Under a drone's front deck hangs the enclosure for its flight controller, receiver and signal board, sealed to IP67 against spray; 2,000 a year. From the middle of the rear edge of the deck's wide front part (x across, to the right as seen from below; y forward), that part is 340 mm wide and 121 mm deep, its front corners cut from (±170, 65) over (±148, 88) to (±62, 121), with M4 clinch nuts in 5.4 mm holes at (±55, 6), (±164, 6), (±164, 62) and (±60, 115). A camera bracket at (±43, 47) and (±43, 75) and the canopy at (±135, 56) and (±84, 85) hang from the enclosure's underside, 87.5 mm below the deck. Inside go a board on 72 × 42 mm holes about (96, 45), a receiver on ears 68 mm apart about (−96, 41), and the controller's tray on four 15 mm dampers, 54 × 44 mm about (0, 72); an M12 camera socket enters at (−58, 68).

A deep tub with many bosses is a moulding; PC-ABS of V0 grade is tough and resists burning next to live wiring. Walls are 2.5 mm with 1° of draft.

The rim, 12 mm wide and 3 mm thick, follows the deck's edge. At each of its eight screws a 2 mm collar meets the deck, so a 3 mm foam gasket is squeezed to 2 mm and no further. The collars are plastic and, round the deck's 5.4 mm holes, bear on only 15 mm² each, so the M4 screws are tightened to 0.3 N·m: that presses with about 375 N, or 25 MPa. The 2 N·m usual for M4 in metal would give about 170 MPa and crush them.

The canopy and camera bracket screw into blind posts from below, so these eight screws make no leak. Inside, posts that end 18 mm above the underside carry board and receiver, and bosses that end at 13 mm take threaded inserts for the dampers. The only hole through the floor is for the camera socket. Floor corners are rounded inside and out, which keeps the wall even.

CAD program (CadQuery, mm):

```python
"""Avionics box. z runs up from the underside of its floor, and y runs to the rear.
The middle of the rear edge of the deck's wide part, on its underside, lies at (0, -277, 87.5)."""

import math
import cadquery as cq

DRAFT = 1
LONG_DRAFT = 0.6
SKIN = 2.5  # the box's walls and floor
SKIN_R = SKIN / 2  # in its inside corners
FRONT_ARM_Z, REAR_ARM_Z = 458, 390
FRAME_Z = (FRONT_ARM_Z + REAR_ARM_Z) / 2
BEAM_H = 45
BEAM_TOP = FRAME_Z + BEAM_H / 2
COLLAR_D = 7
INSERT_D = 5
CANOPY_SCREWS = [(135, -333), (84, -362)]
NOSE_SCREWS = [(43, -352), (43, -324)]
RIM_W, RIM_T = 12, 3
RIM_GAP = 2
AVIONICS_PLAN = [(0, -277), (170, -277), (170, -342), (148, -365), (62, -398), (0, -398)]
AVIONICS_SCREWS = [(55, -283), (164, -283), (164, -339), (60, -392)]
AVIONICS_FLOOR = 359
M12_HOLE = 12.2
CAMERA_SOCKET = (-58, -345)
SIGNAL_AT = (96, -322)
SIGNAL_HOLES = (72, 42)
BOARD_POST = 18
TRAY_AT = (0, -349)
TRAY_HOLES = (54, 44)
DAMPER_POST = 13
RECEIVER_AT, RECEIVER_BOLT = (-96, -318), 34


def tan(degrees):
    return math.tan(math.radians(degrees))


def both_sides(half):
    """The whole outline, or pattern, of which half lies at +x."""
    return [*half, *((-x, y) for x, y in reversed(half) if x)]


def corners(at, size):
    return [(at[0] + i * size[0] / 2, at[1] + j * size[1] / 2) for i in (-1, 1) for j in (-1, 1)]


def inset(points, by):
    """The anticlockwise polygon with every side moved inward."""
    out = []
    for a, b, c in zip([points[-1], *points], points, [*points[1:], points[0]]):
        p = (cq.Vector(*b) - cq.Vector(*a)).normalized()
        q = (cq.Vector(*c) - cq.Vector(*b)).normalized()
        scale = by / (1 + p.dot(q))
        out.append((b[0] - (p.y + q.y) * scale, b[1] + (p.x + q.x) * scale))
    return out


def outline(points, radius, z):
    """A polygon at height z, its corners rounded."""
    sketch = cq.Sketch().polygon([*points, points[0]]).vertices().fillet(radius)
    return sketch.moved(cq.Location((0, 0, z)))


def drafted(points, radius, start, end):
    """A prism with rounded corners, which narrows by the draft from start to end."""
    by = abs(end - start) * tan(DRAFT)
    foot, head = outline(points, radius, start), outline(inset(points, by), radius - by, end)
    return cq.Workplane().placeSketch(foot, head).loft(ruled=True)


def cones(points, d, start, d_end, end):
    """At each point a cone, d wide at height start and d_end wide at height end."""
    cone = cq.Solid.makeCone(d / 2, d_end / 2, abs(end - start), cq.Vector(0, 0, 0), cq.Vector(0, 0, end - start))
    return cq.Workplane(origin=(0, 0, start)).pushPoints(points).eachpoint(lambda loc: cone.moved(loc), True)


def bosses(points, d, start, end, draft):
    return cones(points, d, start, d - 2 * tan(draft) * (end - start), end)


def cylinders(points, d, start, end):
    return cq.Workplane(origin=(0, 0, start)).pushPoints(points).circle(d / 2).extrude(end - start)


# A box that hangs under a deck by its rim; z = 0 is the underside of its floor.
height = BEAM_TOP - RIM_GAP - AVIONICS_FLOOR
plan = both_sides(AVIONICS_PLAN[1:-1])[::-1]
box = (
    drafted(inset(plan, RIM_W), 8, height, 0)
    .union(drafted(plan, 5, height - RIM_T, height))
    .cut(drafted(inset(plan, RIM_W + SKIN), 8 - SKIN, height, SKIN))
)
underside, floor_top, rim = sorted(box.faces("|Z").vals(), key=lambda face: face.Center().z)[:3]
box = box.newObject([*floor_top.Edges(), *rim.innerWires()[0].Edges()]).fillet(SKIN_R)
box = box.edges("<Z").fillet(SKIN_R + SKIN)

screws = both_sides(AVIONICS_SCREWS)
box = box.union(bosses(screws, COLLAR_D, height, height + RIM_GAP, DRAFT))
box = box.cut(cylinders(screws, 4.5, height - RIM_T, height + RIM_GAP))

# Bosses on the box's floor for 3.5 thread-forming screws, the first ones driven from below
low_posts = both_sides([*CANOPY_SCREWS, *NOSE_SCREWS])
box = box.union(bosses(low_posts, 7.6, SKIN, 14, LONG_DRAFT))
box = box.cut(cones(low_posts, 2.9, 0, 2.6, 14 - 2))

RECEIVER_HOLES = [(RECEIVER_AT[0] + side * RECEIVER_BOLT, RECEIVER_AT[1]) for side in (1, -1)]
board_posts = [*corners(SIGNAL_AT, SIGNAL_HOLES), *RECEIVER_HOLES]
box = box.union(bosses(board_posts, 7.6, SKIN, BOARD_POST, LONG_DRAFT))
box = box.cut(cones(board_posts, 2.9, BOARD_POST, 2.6, BOARD_POST - 14.5))

tray_posts = corners(TRAY_AT, TRAY_HOLES)  # blind, for the dampers' inserts
box = box.union(bosses(tray_posts, 9.4, SKIN, DAMPER_POST, LONG_DRAFT))
box = box.cut(cylinders(tray_posts, INSERT_D, SKIN, DAMPER_POST))

box = box.cut(cylinders([CAMERA_SOCKET], M12_HOLE, 0, SKIN))

result = box
```
